Seal for the joint between a servo motor's cast rear housing and its cover. Both faces are as cast, and painted except where the cover's feet bear: feet and seats stay bare there, as they earth the cover. The shaft axis is the origin, y is up.

- The cover's feet hold the faces 1.0 mm apart. The feet are 5.8 mm across, at (±24.5, ±36), with the screws through them.
- Joint faces: a 78.5 mm circle, with flat pads reaching to y = ±40 (55 mm wide) and x = ±39.5 (32 mm wide).
- The cover's hollow is 71 mm across, with four bays reaching out to 35.8 mm. Wires pass through it.
- Blind holes of 5 mm in the housing's face at (±18, ±35.5) must be closed.
- IP65, about 120 °C; the cover is opened for service.
- 4,000 a year.

Painted cast faces are uneven, and four small screws can't press a hard gasket flat. Closed-cell silicone sponge follows the faces at low force and stands the heat. A steel-rule die cuts it from sheet.

Sheet 1.5 mm thick is squeezed to the 1.0 mm gap, by 33%. The feet set that, so nobody can crush it by overtightening.

The inner edge follows the cover's hollow and the outer edge the joint's outline, which leaves a band about 3.7 mm wide at its narrowest. At top and bottom the lands are only 42.5 mm wide, less than the pads. They end just beside the feet, so the screws lie wholly outside the seal and their holes need no sealing. The lands still cover the four blind holes.

The model, in FreeCAD:

```python
"""Cover gasket."""

from math import radians, tan, hypot
import FreeCAD as App
import Part
from FreeCAD import Vector

SQUARE = 80
BARREL_D = 78.5
LAND_R = 2.5
BLEND_R = 1.5
LAND_DRAFT = 2
PAD_R = 0.8
SIDE_W, SIDE_H = 32, 39.5
GASKET_T = 1.5
GASKET_LAND_W = 42.5
COVER_D = 76
RIB_W = 27.5
RIB_H = 38.3
RIB_R = 4
RIB_SLOPE = 20
COVER_WALL = 2.5


def outline(barrel_d, upright, level, blend=BLEND_R, slope=LAND_DRAFT):
    """A housing's outline: a barrel with four lands. upright and level: (width, height, corner radius)."""
    lands = []
    for angle, (width, height, radius) in zip((0, 90, 180, 270), (upright, level) * 2):
        foot, rise = height / 2, height / 2 * tan(radians(slope))
        points = [
            Vector(width / 2, height, 0),
            Vector(-width / 2, height, 0),
            Vector(-width / 2 - rise, foot, 0),
            Vector(width / 2 + rise, foot, 0),
        ]
        land = Part.Face(Part.makePolygon(points + points[:1])).extrude(Vector(0, 0, GASKET_T))
        corners = [
            e for e in land.Edges
            if abs(e.CenterOfMass.z - GASKET_T / 2) < 1e-4 and abs(e.CenterOfMass.y - height) < 1e-4
        ]
        land = land.makeFillet(radius, corners)
        lands.append(land.rotated(Vector(0, 0, 0), Vector(0, 0, 1), angle))
    shape = Part.makeCylinder(barrel_d / 2, GASKET_T).multiFuse(lands).removeSplitter()
    if blend:
        joints = [
            e for e in shape.Edges
            if abs(e.CenterOfMass.z - GASKET_T / 2) < 1e-4
            and abs(hypot(e.CenterOfMass.x, e.CenterOfMass.y) - barrel_d / 2) < 1e-4
        ]
        shape = shape.makeFillet(blend, joints)
    return shape


SIDE_LAND = (SIDE_W, SIDE_H, LAND_R)


def cover_outline(wall=0.0):
    rib = (RIB_W - 2 * wall * tan(radians(45 - RIB_SLOPE / 2)), RIB_H - wall, RIB_R - wall)
    return outline(COVER_D - 2 * wall, rib, rib, blend=BLEND_R + wall, slope=RIB_SLOPE)


gasket = outline(BARREL_D, (GASKET_LAND_W, SQUARE / 2, PAD_R), SIDE_LAND, blend=0)
gasket = gasket.cut(cover_outline(COVER_WALL))

result = gasket
Part.show(result)
```
